- Holds a ball bearing insert on a flat machine frame and passes its load to two bolts.
- Datums: the frame face, and the upright plane through both bolts, which is also the ball plane.
- Shaft axis 60 mm above the frame; M14 bolts on 170 mm centres, each up to 4 mm out along the frame.
- The insert is a sphere of 90 mm (+0/-0.015), 27 wide. Its inner ring, 55 across with 0.8 mm chamfers, reaches 19 mm in front of the ball plane and 33 behind. The insert must tilt 2 degrees any way, stay there, and come out with hand tools.
- A 3 mm pin stands 1.8 mm out of the sphere, 8.5 in front of the ball plane and 15 degrees above horizontal. It must meet a stop.
- Grease enters from a 1/4-28 nipple on top and must reach a 2 mm groove in the sphere, 6.5 behind the ball plane.
- Load: 4 kN down, 1.5 kN along the shaft.
- Room: 140 mm high with the nipple, 70 along the shaft. Mass under 2.7 kg.
- Dust and rain; 50,000 a year.

A one-piece grey iron sand casting avoids a cap, its bolts and its joint faces. The seat is 89.99 mm, close enough to the sphere for friction to hold the angle. Its mouths are 86 mm, so the insert cannot slide out. With the insert lying flat, the inner ring's corners reach 42.5 mm from the centre and pass the mouth's 43 mm radius with 0.5 mm to spare, so the mouths must not be made smaller.

Two slots, 94 mm across and 34 high, let the 27 mm ring in lying flat. They stop at the ball plane, so the rear seat stays whole. One slot's walls also stop the pin.

A groove 4 mm wide, 5 behind the ball plane, leads grease round the seat and meets the ring's groove at any tilt. Bolt slots of 17 × 27 give an M14 bolt 6.5 mm each way.

The feet are 60 mm wide for stability and the strap narrows to 36 at the top to save weight. Draft of 2 degrees runs from the ball plane, where the mould parts. The soles carry 3 mm of stock and are milled flat, with a relief between them.

CAD program (CadQuery, mm):

```python
"""Housing."""

import math
import cadquery as cq

AXIS_HEIGHT = 60
BASE_LENGTH, BASE_WIDTH = 220, 60
BOLT_CENTRES, SLOT_LENGTH, SLOT_WIDTH = 170, 27, 17
PAD_CENTRES, PAD_HEIGHT, PAD_LENGTH, PAD_WIDTH = 174, 24, 39, 33
PAD_SLOPE, PAD_FILLET = 10, 2.5
CROWN_R, FLANK_LEAN, FLANK_FILLET = 56, 7, 12
TOE_HEIGHT, FOOT_SLOPE = 17, 5
CORNER_R, EDGE_R = 8, 5
DRAFT = 2  # from the ball plane; the ground-off flash there is a plain crease
RELIEF_LENGTH, RELIEF_HEIGHT = 102, 2.5
SOLE_STOCK = 3  # solid soles, milled flat
EDGE_BREAK = 0.4  # round the milled soles and pads and their slots
WAIST_LENGTH = 124
WIDTHS = [(-5, 34, BASE_WIDTH), (13, 33, BASE_WIDTH - 1), (31, 33, 55), (49, 39, 49), (67, 39, 43),
          (85, 37, 38), (103, 36, 36), (121, 36, 36)]  # height, width at the waist, width over legs and feet
BOSS_WIDTH, BOSS_SWEEP = 42, 140
MOUTH_D, MOUTH_FLARE, MOUTH_R = 86, 18, 4
SPHERE_D = 90
SEAT_D = SPHERE_D - 0.01  # K7; ring and seat are paired by their swivel torque, so that friction keeps the tilt
LOADING_D, LOADING_WIDTH, LOADING_R = 94, 34, 2
SEAT_GROOVE_D, SEAT_GROOVE_Y, SEAT_GROOVE_WIDTH = 93, 5, 4  # leads grease round the seat
NIPPLE_D = 6.35
NIPPLE_Y = 3
SEAT_HALF_WIDTH = math.sqrt(SEAT_D**2 - MOUTH_D**2) / 2


def tan(degrees):
    return math.tan(math.radians(degrees))


def bolt_pad(body):
    """The front half of a pad, blended into the foot and the flank of the body."""
    spread = PAD_HEIGHT * tan(PAD_SLOPE)
    back = cq.Workplane("XZ").rect(2 * BASE_LENGTH, 2 * BASE_LENGTH).extrude(-BASE_WIDTH)
    pad = (
        cq.Workplane("XY", origin=(PAD_CENTRES / 2, 0, PAD_HEIGHT / 2))
        .slot2D(PAD_LENGTH + spread, PAD_WIDTH + spread)
        .extrude(PAD_HEIGHT, taper=PAD_SLOPE)
        .cut(back)
        .union(body)
    )

    def at_foot_of_pad(edge):
        box = edge.BoundingBox()
        return (edge.Center().y < -1 and box.ymin > -PAD_WIDTH / 2 - PAD_FILLET
                and box.xmin > WAIST_LENGTH / 2 and box.zmax < PAD_HEIGHT - 0.5)

    pad = pad.edges().filter(at_foot_of_pad).fillet(PAD_FILLET)
    return pad.intersect(
        cq.Workplane("XY", origin=(PAD_CENTRES / 2, 0, PAD_HEIGHT / 2))
        .box(PAD_LENGTH + 5 * PAD_FILLET, PAD_WIDTH + 4 * PAD_FILLET, PAD_HEIGHT / 2, centered=(True, True, False))
    )


def loading_slots():
    """The room that the insert passes through, from the front to the ball plane."""
    r, h = LOADING_D / 2, LOADING_WIDTH / 2
    # centre of the corner rounding, and its end on the large arc
    y = h - LOADING_R
    x = math.sqrt((r - LOADING_R) ** 2 - y**2)
    u, v = x * r / (r - LOADING_R), y * r / (r - LOADING_R)
    return (
        cq.Workplane("XZ", origin=(0, 0, AXIS_HEIGHT))
        .moveTo(-x, h)
        .lineTo(x, h)
        .tangentArcPoint((u, v), relative=False)
        .threePointArc((r, 0), (u, -v))
        .tangentArcPoint((x, -h), relative=False)
        .lineTo(-x, -h)
        .tangentArcPoint((-u, -v), relative=False)
        .threePointArc((-r, 0), (-u, v))
        .tangentArcPoint((-x, h), relative=False)
        .close()
        .extrude(BASE_WIDTH / 2, taper=-DRAFT)
        .faces(">Y")
        .edges()
        .fillet(LOADING_R)
    )


def housing_body():
    """The solid casting with draft from the ball plane, and stock under its soles."""
    toe = (BASE_LENGTH / 2, TOE_HEIGHT)
    lean, slope = math.radians(FLANK_LEAN), math.radians(FOOT_SLOPE)
    shoulder = (CROWN_R * math.cos(lean), AXIS_HEIGHT + CROWN_R * math.sin(lean))
    heel_x = (shoulder[0] + (shoulder[1] - toe[1] - toe[0] * tan(FOOT_SLOPE)) * tan(FLANK_LEAN)) / (
        1 - tan(FOOT_SLOPE) * tan(FLANK_LEAN))
    heel = (heel_x, toe[1] + (toe[0] - heel_x) * tan(FOOT_SLOPE))
    # ends of the fillet at the heel
    run = FLANK_FILLET * tan((90 - FLANK_LEAN - FOOT_SLOPE) / 2)
    foot = (heel[0] + run * math.cos(slope), heel[1] - run * math.sin(slope))
    flank = (heel[0] - run * math.sin(lean), heel[1] + run * math.cos(lean))
    outline = (
        cq.Workplane("XZ")
        .moveTo(-toe[0], -SOLE_STOCK)
        .lineTo(toe[0], -SOLE_STOCK)
        .lineTo(*toe)
        .lineTo(*foot)
        .tangentArcPoint(flank, relative=False)
        .lineTo(*shoulder)
        .threePointArc((0, AXIS_HEIGHT + CROWN_R), (-shoulder[0], shoulder[1]))
        .lineTo(-flank[0], flank[1])
        .tangentArcPoint((-foot[0], foot[1]), relative=False)
        .lineTo(-toe[0], toe[1])
        .close()
        .val()
    )
    depth = BASE_WIDTH / 2 + 2
    front = outline.offset2D(-depth * tan(DRAFT), "intersection")[0].moved(cq.Location((0, -depth, 0)))
    body = cq.Workplane(obj=cq.Solid.makeLoft([outline, front], True))

    # the strap widens into the feet, with a waist between them
    sections = []
    for z, waist, legs in WIDTHS:
        x, flare = WAIST_LENGTH / 2, (legs - waist) / 2
        side = [(-x, -legs / 2), (-0.75 * x, -waist / 2 - 0.5 * flare), (0, -waist / 2)]
        sections.append(
            cq.Workplane("XY", origin=(0, 0, z))
            .spline(side + [(-u, v) for u, v in side[1::-1]], tangents=[(1, 0), (1, 0)])
            .lineTo(2 * x, -legs / 2)
            .lineTo(2 * x, 1)
            .lineTo(-2 * x, 1)
            .lineTo(-2 * x, -legs / 2)
            .close()
            .val()
        )
    body = body.intersect(cq.Workplane(obj=cq.Solid.makeLoft(sections)))
    body = (
        body.edges()
        .filter(lambda e: abs(e.Center().x) > toe[0] - 2 and e.Center().y < 2 - BASE_WIDTH / 2)
        .fillet(CORNER_R)
    )
    body = (
        body.edges()
        .filter(lambda e: e.Center().y < -1 and e.BoundingBox().zmin > TOE_HEIGHT / 2)
        .fillet(EDGE_R)
    )

    # the ring stands out of the waist
    rim = (CROWN_R + 1, -BOSS_WIDTH / 2)
    section = (
        cq.Sketch()
        .polygon([(MOUTH_D / 2 - 1, 0), (MOUTH_D / 2 - 1, -BOSS_WIDTH / 2), rim,
                  (CROWN_R + 2, 0), (MOUTH_D / 2 - 1, 0)])
        .vertices(cq.NearestToPointSelector(rim))
        .fillet(EDGE_R)
    )
    boss = (
        cq.Workplane("XY", origin=(0, 0, AXIS_HEIGHT))
        .placeSketch(section)
        .revolve(BOSS_SWEEP, (0, 0, 0), (0, 1, 0))
        .rotate((0, 0, AXIS_HEIGHT), (0, 1, AXIS_HEIGHT), 90 - BOSS_SWEEP / 2)
    )
    body = body.union(boss)

    # relief between the soles
    relief = (
        cq.Workplane("XZ", origin=(0, 0, RELIEF_HEIGHT - 2 * SOLE_STOCK))
        .placeSketch(cq.Sketch().rect(RELIEF_LENGTH, 4 * SOLE_STOCK).vertices().fillet(RELIEF_HEIGHT))
        .extrude(BASE_WIDTH, taper=-DRAFT)
    )
    body = body.cut(relief)
    pad = bolt_pad(body)
    body = body.union(pad).union(pad.mirror("YZ"))
    return body.mirror("XZ", union=True).cut(loading_slots())


def mouths():
    """The hole through the housing, flared and rounded toward both faces."""
    face, run_out = BOSS_WIDTH / 2 - 1, 12
    lip = (MOUTH_D / 2 + (face - SEAT_HALF_WIDTH) * tan(MOUTH_FLARE), face)
    section = (
        cq.Sketch()
        .polygon([(0, 0), (MOUTH_D / 2, 0), (MOUTH_D / 2, SEAT_HALF_WIDTH), lip,
                  (lip[0] + 2 * run_out, face + run_out), (0, face + run_out), (0, 0)])
        .vertices(cq.NearestToPointSelector(lip))
        .fillet(MOUTH_R)
    )
    return (
        cq.Workplane("XY", origin=(0, 0, AXIS_HEIGHT))
        .placeSketch(section)
        .revolve(360, (0, 0, 0), (0, 1, 0))
        .mirror("XZ", union=True)
    )


stock = cq.Workplane("XY").rect(2 * BASE_LENGTH, 2 * BASE_WIDTH).extrude(-4 * SOLE_STOCK)
bolt_slots = (
    cq.Workplane("XY")
    .rarray(BOLT_CENTRES, 1, 2, 1)
    .slot2D(SLOT_LENGTH, SLOT_WIDTH)
    .extrude(PAD_HEIGHT + 1)
)
seat = cq.Workplane("XZ", origin=(0, 0, AXIS_HEIGHT)).sphere(SEAT_D / 2)
seat_groove = (
    cq.Workplane("XZ", origin=(0, SEAT_GROOVE_Y + SEAT_GROOVE_WIDTH / 2, AXIS_HEIGHT))
    .circle(SEAT_GROOVE_D / 2)
    .extrude(SEAT_GROOVE_WIDTH)
)
nipple_hole = (
    cq.Workplane("XY", origin=(0, NIPPLE_Y, AXIS_HEIGHT))
    .circle(NIPPLE_D / 2)
    .extrude(CROWN_R + 1)
)

housing = housing_body().cut(mouths()).cut(stock).cut(bolt_slots)
housing = housing.faces("|Z").edges().chamfer(EDGE_BREAK)
result = housing.cut(seat).cut(seat_groove).cut(nipple_hole)
```
